This cover closes the rear of a servo motor over its encoder and clamps the encoder cable. It is splashed with coolant (IP65) and reaches 90 °C. Datum: motor axis and the cover's gasket face, z rearward.

- Joint outline: flats 39.4 mm from the axis; each corner cut back through (39.4, 20.6), (26, 28.4) and (26, 39.4). On the +y side a cable block, 26 mm wide, rises to y 49.3.
- Gasket 1 mm thick, to be squeezed to 0.8 mm.
- Round platform, 67 mm across, enters by 1.1 mm and may centre the cover.
- Encoder inside: 58 mm across, highest point z 14.1.
- M3 screws at (±35.5, ±18.6) and (±7.5, 45).
- Screw pockets in the bracket, 6.2 mm wide at (±21.3, ±34.8), must be sealed round.
- Cable 7.2 mm in a 9.2 mm rubber grommet, along y, centred at z -0.4; its pull must not reach the encoder.
- Depth 20 mm at most.
- 20,000 a year.

A die casting in A380 comes out to size here, screw holes and cable channel included, so nothing is machined. The cover is 16.6 mm deep with a 2 mm roof, which leaves 0.5 mm over the encoder's highest point.

Small lands, 0.8 mm high, stand round all six screws. They meet the bracket metal to metal, so the gasket is squeezed by 20 % however hard the screws are turned. Four inner bosses stand about 0.2 mm clear of the platform and centre the cover. Hollow pads press the gasket round the bracket's screw pockets without making thick lumps in the casting.

The channel is 8.8 mm across, tight on the 9.2 mm grommet, with two ribs 0.3 mm high that take the cable's pull. Its centre lies just outside the cover, so the cover holds slightly less than half the round and draws off the die without a slide.

The part in FreeCAD (millimetres):

```python
"""Encoder cover.

Names that end in _Z are measured from the motor's mounting face, 75.4 mm ahead of the cover's gasket face.
The frame is the motor's front casting; the bracket lies between it and the cover.
"""

import math
import FreeCAD as App
import Part
from FreeCAD import Vector

BODY_HALF, FLAT_HALF, SIDE_HALF = 39, 25.6, 20.4  # at the frame's rear end
GROOVE_SLOPE, GROOVE_R, EDGE_R = 30, 4.5, 1
FRAME_L, BRACKET_L, GASKET_GAP, LENGTH = 65, 9.6, 0.8, 92
COVER_DRAFT = 1.1
SEAM_GROW = 0.4  # the draft makes the body so much fuller at the gasket
BRACKET_Z = FRAME_L + BRACKET_L
COVER_Z = BRACKET_Z + GASKET_GAP
COVER_L = LENGTH - COVER_Z
SEAM_Z = BRACKET_Z + GASKET_GAP / 2
M3_CLEAR = 3.4
HEAD_BORE = 6.2
COVER_SCREW_X = 35.5
COVER_SCREW_Y = 18.6
CLAMP_SCREW_X = 7.5
CLAMP_SCREW_Y = 45
CLAMP_SINK = 2.3
FRAME_SCREW_X = 21.3
FRAME_SCREW_Y = 34.8
BLOCK_TOP, BLOCK_HALF, BLOCK_FOOT_HALF, BLOCK_R, BLOCK_BLEND = 49.3, 13, 14.7, 1.5, 2.2
BLOCK_REAR_Z = 83.3
BLOCK_EDGE_R = 0.4
EJECTOR_MARK_D = 3.4
CHANNEL_D = 8.8
CHANNEL_END = 37
GRIP_RIBS, GRIP_RIB_H, GRIP_RIB_W = (40.5, 45.5), 0.3, 1  # in both halves of the channel: they bite through the grommet on any cable from 6.9 up
COVER_WALL, COVER_EDGE_R = 2, 0.7
POCKET_X, POCKET_Y, POCKET_R, POCKET_Z = 31.3, 15, 3.5, 86.5
LAND_D, CLAMP_LAND_D = 5.9, 5.2  # stops under the screws that hold the gasket's squeeze to 20 %
PAD_R, PAD_CORE_D, PAD_CORE_DEEP = 5.3, 5.6, 13  # hollow pads that press the gasket round the frame screws' heads


def tan(degrees):
    return math.tan(math.radians(degrees))


def four(x, y):
    return [(x, y), (-x, y), (-x, -y), (x, -y)]


COVER_SCREWS = four(COVER_SCREW_X, COVER_SCREW_Y)
FRAME_SCREWS = four(FRAME_SCREW_X, FRAME_SCREW_Y)
CLAMP_SCREWS = [(side * CLAMP_SCREW_X, CLAMP_SCREW_Y) for side in (1, -1)]
LANDS = [(COVER_SCREWS, LAND_D), (CLAMP_SCREWS, CLAMP_LAND_D)]


def rounded(corners, z=0, inset=0):
    """A wire at height z through corners (x, y, radius); a counterclockwise one can be drawn in by an inset."""
    points = [Vector(x, y, z) for x, y, _ in corners]
    bends = []
    for i, (_, _, radius) in enumerate(corners):
        corner = points[i]
        before = (corner - points[i - 1]).normalize()
        after = (points[(i + 1) % len(points)] - corner).normalize()
        turn = before.x * after.y - before.y * after.x
        corner = corner + (after - before) * (inset / turn)
        if radius:
            radius -= math.copysign(inset, turn)
            half_angle = math.atan2(abs(turn), before.dot(after)) / 2
            reach = radius * math.tan(half_angle)
            inward = (after - before).normalize()
            middle = corner + inward * (radius / math.cos(half_angle) - radius)
            bends.append((corner - before * reach, middle, corner + after * reach))
        else:
            bends.append((corner, None, corner))
    edges = []
    for i, (start, middle, end) in enumerate(bends):
        edges.append(Part.LineSegment(bends[i - 1][2], start).toShape())
        if middle is not None:
            edges.append(Part.Arc(start, middle, end).toShape())
    return Part.Wire(edges)


def drafted(corners, z, end_z, draft):
    """A solid from z to end_z that gets slimmer on the way."""
    inset = abs(end_z - z) * tan(draft)
    return Part.makeLoft([rounded(corners, z), rounded(corners, end_z, inset)], True, True)


def half_section(points):
    """A face through points (radius, z), to be revolved about z."""
    face = Part.Face(rounded([(*p, 0)[:3] for p in points]))
    face.rotate(Vector(0, 0, 0), Vector(1, 0, 0), 90)
    return face


def body_outline(grow):
    """The corners of the body's section with the cable block, so much fuller than at the frame's rear end."""
    half, flat = BODY_HALF + grow, FLAT_HALF + grow
    side = SIDE_HALF + grow * tan(45 - GROOVE_SLOPE / 2)
    root = side + (half - flat) * tan(GROOVE_SLOPE)
    right = [(half, side, EDGE_R + grow), (flat, root, GROOVE_R - grow), (flat, half, EDGE_R + grow)]
    lug = [(BLOCK_FOOT_HALF, half, BLOCK_BLEND), (BLOCK_HALF, BLOCK_TOP, BLOCK_R)]
    upper = right + lug + [(-x, y, r) for x, y, r in reversed(right + lug)]
    lower = [(-x, -y, r) for x, y, r in right] + [(x, -y, r) for x, y, r in reversed(right)]
    return upper + lower


def cable_channel(z):
    """The encoder cable's seat in the block, with its centre line at z."""
    r, crest = CHANNEL_D / 2, GRIP_RIB_W / 2
    rib = [(r, -crest - GRIP_RIB_H), (r - GRIP_RIB_H, -crest), (r - GRIP_RIB_H, crest), (r, crest + GRIP_RIB_H)]
    wall = [(r - 2, CHANNEL_END - 0.8), (r, CHANNEL_END), *[(x, y + along) for y in GRIP_RIBS for x, along in rib], (r, 2 * BLOCK_TOP)]
    points = [Vector(x, y, z) for x, y in [(0, wall[0][1]), *wall, (0, wall[-1][1])]]
    section = Part.Face(Part.makePolygon(points + points[:1]))
    return section.revolve(Vector(0, 0, z), Vector(0, 1, 0), 360)


def core_pin(d, deep):
    """A die's pin from z = 0 up, with the draft that its length asks for."""
    tip = d / 2 - deep * tan(0.2 + 9.5 / math.sqrt(deep))
    section = half_section([(0, 0), (d / 2, 0), (tip, deep, 0.6), (0, deep)])
    return section.revolve(Vector(0, 0, 0), Vector(0, 0, 1), 360)


def top_edges(shape):
    """The edges of the highest face."""
    return max(shape.Faces, key=lambda f: f.CenterOfMass.z).Edges


def cover_room():
    """The hollow of the cover. Its four screw bosses stand round the bracket's platform."""
    half, pad_x = BODY_HALF + SEAM_GROW - COVER_WALL, FRAME_SCREW_X - PAD_R
    boss_x, boss_y = POCKET_X - COVER_WALL, POCKET_Y - COVER_WALL
    floor = lambda x: SIDE_HALF - COVER_WALL + (BODY_HALF - x) * tan(GROOVE_SLOPE)
    right = [(half, boss_y, 1.4), (boss_x, boss_y, 5), (boss_x, floor(boss_x), 1.4), (pad_x, floor(pad_x), 4), (pad_x, half, 1.4)]
    upper = right + [(-x, y, r) for x, y, r in reversed(right)]
    mouth = upper + [(-x, -y, r) for x, y, r in upper]
    room = drafted(mouth, 0, COVER_L - COVER_WALL, 2)
    room = room.makeFillet(0.8, top_edges(room))
    pin = core_pin(PAD_CORE_D, PAD_CORE_DEEP)
    return [room] + [pin.translated(Vector(x, y, 0)) for x, y in FRAME_SCREWS]


def make_encoder_cover():
    """z = 0 is its face on the gasket."""
    block_l, pocket_floor = BLOCK_REAR_Z - COVER_Z, POCKET_Z - COVER_Z
    cover = drafted(body_outline(SEAM_GROW), 0, COVER_L, COVER_DRAFT)

    # the block ends short of the rear face, in a blend
    top = lambda z: BODY_HALF + SEAM_GROW - z * tan(COVER_DRAFT)
    step = Part.Face(rounded([
        (top(COVER_L + 1), COVER_L + 1, 0), (top(block_l), block_l, 1.5), (BLOCK_TOP - block_l * tan(COVER_DRAFT) + 1, block_l, 0), (BLOCK_TOP + 1, COVER_L + 1, 0)]))
    step_half = FLAT_HALF - 3
    step.Placement = App.Placement(
        Vector(-step_half, 0, 0), App.Rotation(Vector(0, 1, 0), Vector(0, 0, 1), Vector(1, 0, 0)))
    cover = cover.cut(step.extrude(Vector(2 * step_half, 0, 0))).removeSplitter()
    block_back = [
        e for e in cover.Edges
        if abs(e.CenterOfMass.z - block_l) < 0.01 and CLAMP_SCREW_Y - 2 < e.CenterOfMass.y < BLOCK_TOP]
    cover = cover.makeFillet(BLOCK_EDGE_R, block_back)

    # pockets for the screws' heads
    pockets = []
    for x, y in four(POCKET_X + 10, POCKET_Y + 10):
        corners = [(x + dx, y + dy, POCKET_R) for dx, dy in four(10, 10)]
        pockets.append(drafted(corners, COVER_L, pocket_floor, 2))
    cover = cover.cut(pockets)
    cover = cover.makeFillet(COVER_EDGE_R, top_edges(cover))

    cover = cover.cut(cover_room())
    cover = cover.cut(cable_channel(SEAM_Z - COVER_Z))
    cover = cover.fuse([
        Part.makeCone(d / 2 - 0.05, d / 2, GASKET_GAP, Vector(x, y, -GASKET_GAP))
        for places, d in LANDS for x, y in places])

    # cored screw holes, narrowest where the pins meet
    for places, seat in ((COVER_SCREWS, pocket_floor), (CLAMP_SCREWS, block_l - CLAMP_SINK)):
        half = (seat + GASKET_GAP) / 2
        narrow, wide = M3_CLEAR / 2, M3_CLEAR / 2 + half * tan(2.2)
        cover = cover.cut([Part.makeCone(narrow, wide, half, Vector(x, y, seat - half)) for x, y in places])
        cover = cover.cut([Part.makeCone(wide, narrow, half, Vector(x, y, -GASKET_GAP)) for x, y in places])
    cover = cover.cut([
        Part.makeCone(HEAD_BORE / 2 - 0.15, HEAD_BORE / 2 + 0.1, CLAMP_SINK + 2, Vector(x, y, block_l - CLAMP_SINK))
        for x, y in CLAMP_SCREWS])
    return cover.cut(
        Part.makeCone(EJECTOR_MARK_D / 2 - 0.05, EJECTOR_MARK_D / 2, 0.2, Vector(0, CLAMP_SCREW_Y, block_l - 0.2)))


result = make_encoder_cover()
Part.show(result)
```
